- End cap of a robot vacuum's bristle roller, at the end that isn't driven.
- Datum: the end face of the roller's core, z outward along the axis.
- Core: ABS tube, 16 mm outside, 9.6 mm bore, with two opposed slots in its end, 3 mm wide and 3 mm deep. The cap is to be fixed in it for good.
- A steel pin, 3 × 14 mm, carries a small bearing at z = 4 to 7. The pin may reach to z = 9.5.
- The bearing's holder begins at z = 4.
- A circle of 44 mm about the axis is free of other parts up to z = 3. From there on the frame of the floating mouth passes below the axis, 10 mm away, or 7.6 mm when it is lifted.
- Load: up to 7.7 N across the axis when the bristles jam.
- Hair winds toward the ends and must be kept from the bearing.
- 60,000 a year.

A spigot 7 mm long enters the core's bore with 0.14 mm of play for glue, and its tip is chamfered. Two keys, 2.9 mm wide, sit in the core's slots, so turning the roller by its cap doesn't load the glue alone.

The pin is glued into a blind hole 7 mm deep, half its length, and ends at z = 9. The hole starts at 3.2 mm and narrows with its draft to 3.05 mm, which centres only the pin's inner end. At the mouth the pin has 0.1 mm to each side, so it can lean and stand 0.16 mm off the axis at the bearing's middle: a jig must hold it true while the glue sets. With 7.7 N at the bearing's middle, 3.5 mm out from the cap, the pin bends at 27 N mm, or about 10 MPa.

Against hair there is a collar, 21 mm wide and 2 thick. Its rim reaches 3 mm back over the core, so that strands have to turn a corner before they reach the bearing. The collar leaves 2 mm to the holder and 1 mm to the mouth's frame.

PC-ABS moulds this accurately, with the parting on the collar.

CAD program (CadQuery, mm):

```python
"""Idle cap."""

import math
import cadquery as cq

SIDES = (1, -1)  # the two opposed keys
PLATE = 2  # the collar's thickness
LEAST_DRAFT = 0.6  # degrees
BOND = 0.14  # play of a glued seat
RUN = 0.2  # play at the mouth of the pin's hole
CORE_BORE = 9.6
COLLAR_D = 21


def lean(depth, draft=LEAST_DRAFT):
    """How far a wall comes in over a depth."""
    return depth * math.tan(math.radians(draft))


def turned(*profile):
    """A profile (r, z) revolved about z."""
    return cq.Workplane("XZ").polyline(profile).close().revolve(360, (0, 0), (0, 1))


KEY_W = 3


def roller_cap():
    collar = cq.Workplane("XY").circle(COLLAR_D / 2).extrude(PLATE)
    rim = cq.Workplane("XY").circle(COLLAR_D / 2).circle(COLLAR_D / 2 - 1.2).extrude(-3)  # keeps hair off the bearings
    r = (CORE_BORE - BOND) / 2
    spigot = turned((r - 1.8, 0), (r, 0), (r - lean(6), -6), (r - 0.3, -7), (r - 1.65, -7))  # spigot, with a lead-in
    y0, y1 = CORE_BORE / 2 - 1, COLLAR_D / 2 - 0.8
    keys = (
        cq.Workplane("XY")
        .pushPoints([(0, side * (y0 + y1) / 2) for side in SIDES])
        .rect(KEY_W - 0.1, y1 - y0)
        .extrude(-1.2)
    )
    return collar.union(rim).union(spigot).union(keys)


boss_r = 6.4 / 2
hole_r = (3 + RUN) / 2

boss = turned((0, 1), (boss_r, 1), (boss_r - lean(7), -6), (0, -6))
hole = turned((0, PLATE), (hole_r, PLATE), (hole_r - lean(PLATE + 5), -5), (0, -5))

cap = roller_cap().union(boss).cut(hole)

result = cap
```
